In our spray pump three rollers run round inside a curved track and squeeze a hose against it. Two of your parts, one at each end of the rollers, hold them and turn them. That makes 16,000 a year.

Datum: the drive shaft's shoulder, which is the step where its flat begins; heights along the shaft.
- Shaft: 8 mm across with a flat 3 mm from the axis, 26.2 mm long above the shoulder, M3 thread in its end.
- Rollers: 16 mm across, 18 mm long, turning on loose steel pins of 5 by 24 mm, 18.7 mm from the axis.
- Track: 30 mm radius. Hose: 12 mm outside, 8 mm bore, lying against the track.
- Pump floor 1 mm below the shoulder, cover 30 mm above it.

The shaft turns at 920 rpm with at most 1.8 N m. A burst hose would wet everything with pesticide.

I set the two face to face. Each is a 4 mm disc with a hub 9.3 mm high; the hubs meet in the middle and keep the discs 18.6 mm apart. That gives the rollers 0.6 mm of end play. It also suits the hose, which is about 16.6 mm wide when it just lies flat. The discs end 0.7 mm short of the pinched hose, so they guide it just before and behind each roller, where it still bulges in between them. There it can drift about 2.2 mm to a side. Its flattened bore is 12.6 mm wide and then reaches 8.5 mm from the middle, so it stays under the roller, which reaches 9 mm.

The pins sit in blind holes 2.9 mm deep. Together with the gap these make 24.4 mm for a 24 mm pin, so the pins are trapped without clips.

The disc is 52 mm across. It stays 0.7 mm inside the rollers' outer reach and 4 mm from the track. Its rim sweeps past the hose at 2.5 m/s, and a sharp edge there could cut it. So the rim has a 1 mm radius on the hose's side. A flat in the bore carries the torque, 0.9 N m for each part. The pair is 26.6 mm long, 0.4 mm more than the shaft, so an M3 screw and washer hold it on the shoulder. The washer must be a wide one, 9 mm across, since an ordinary 7 mm one is smaller than the bore. Above its 0.8 mm the cover leaves 2.6 mm, enough for a button head but not for a cap head.

The shoulder is only the step beside the flat, 1 mm high and 3.6 mm² in area. So the screw is set lightly, to 0.1 N m, and secured with locking adhesive. That gives about 170 N, or 46 MPa on the nylon; the usual 1 N m would press ten times as hard and crush it.

Glass-filled nylon is stiff enough for this, and hub and holes face one way in the mould.

The model, in FreeCAD:

```python
"""Roller carrier. Two face each other on the flat of the gear motor's shaft, and keep the tube centred."""

import math

import FreeCAD as App
import Part
from FreeCAD import Vector

CENTRE = [(0, 0)]
DRAFT, PIN_DRAFT = 1, 0.6
ROOT_R = 0.7
ROLLER_R = 18.7
ROLLER_PIN = 5
ROLLER_PIN_L = 24
ROLLERS = 3
PUMP_SHAFT = 8
PUMP_FLAT = 3
CARRIER_D = 52
CARRIER_T = 4
CARRIER_GAP = 18.6
CARRIER_RIM_R = 1  # the rim sweeps past the hose


def slope(degrees):
    return math.tan(math.radians(degrees))


def polar(radius, degrees):
    return radius * math.cos(math.radians(degrees)), radius * math.sin(math.radians(degrees))


def ring(radius, count, start=0):
    return [polar(radius, start + 360 * k / count) for k in range(count)]


def posts(spots, d, z0, z1, draft=0):
    """A round boss on each spot, d across at z0 and narrowing to z1."""
    height = z1 - z0
    seats = [Vector(x, y, z0) for x, y in spots]
    if draft:
        return [Part.makeCone(d / 2, d / 2 - height * slope(draft), height, seat) for seat in seats]
    return [Part.makeCylinder(d / 2, height, seat) for seat in seats]


def root_edges(part, z):
    """Where ribs and bosses rise from the largest flat face at a height."""
    level = [f for f in part.Faces if f.BoundBox.ZMin > z - 0.01 and f.BoundBox.ZMax < z + 0.01]
    floor = max(level, key=lambda f: f.Area)
    return [edge for wire in floor.Wires if not wire.isSame(floor.OuterWire) for edge in wire.Edges]


def flatted(d, flat, z):
    """Outline of a shaft with one flat."""
    half = math.sqrt((d / 2) ** 2 - flat ** 2)
    a, b = Vector(flat, half, z), Vector(flat, -half, z)
    arc = Part.Arc(a, Vector(-d / 2, 0, z), b).toShape()
    return Part.Wire([arc, Part.LineSegment(b, a).toShape()])


def flatted_bore(d, flat, z, depth):
    wider = depth * slope(PIN_DRAFT)
    return Part.makeLoft([flatted(d, flat, z), flatted(d + 2 * wider, flat + wider, z + depth)], True, True)


top = CARRIER_T + CARRIER_GAP / 2
part = posts(CENTRE, CARRIER_D, 0, CARRIER_T, 2)[0]
part = part.makeFillet(CARRIER_RIM_R, [e for e in part.Edges if e.CenterOfMass.z > CARRIER_T - 0.01])
part = part.fuse(posts(CENTRE, PUMP_SHAFT + 6, 1, top, DRAFT)[0]).removeSplitter()
part = part.makeFillet(2 * ROOT_R, root_edges(part, CARRIER_T))
part = part.cut(flatted_bore(PUMP_SHAFT, PUMP_FLAT, 0, top))
for hole in posts(ring(ROLLER_R, ROLLERS), ROLLER_PIN + 0.05, top - ROLLER_PIN_L / 2 - 0.2, CARRIER_T):
    part = part.cut(hole)

result = part
Part.show(result)
```
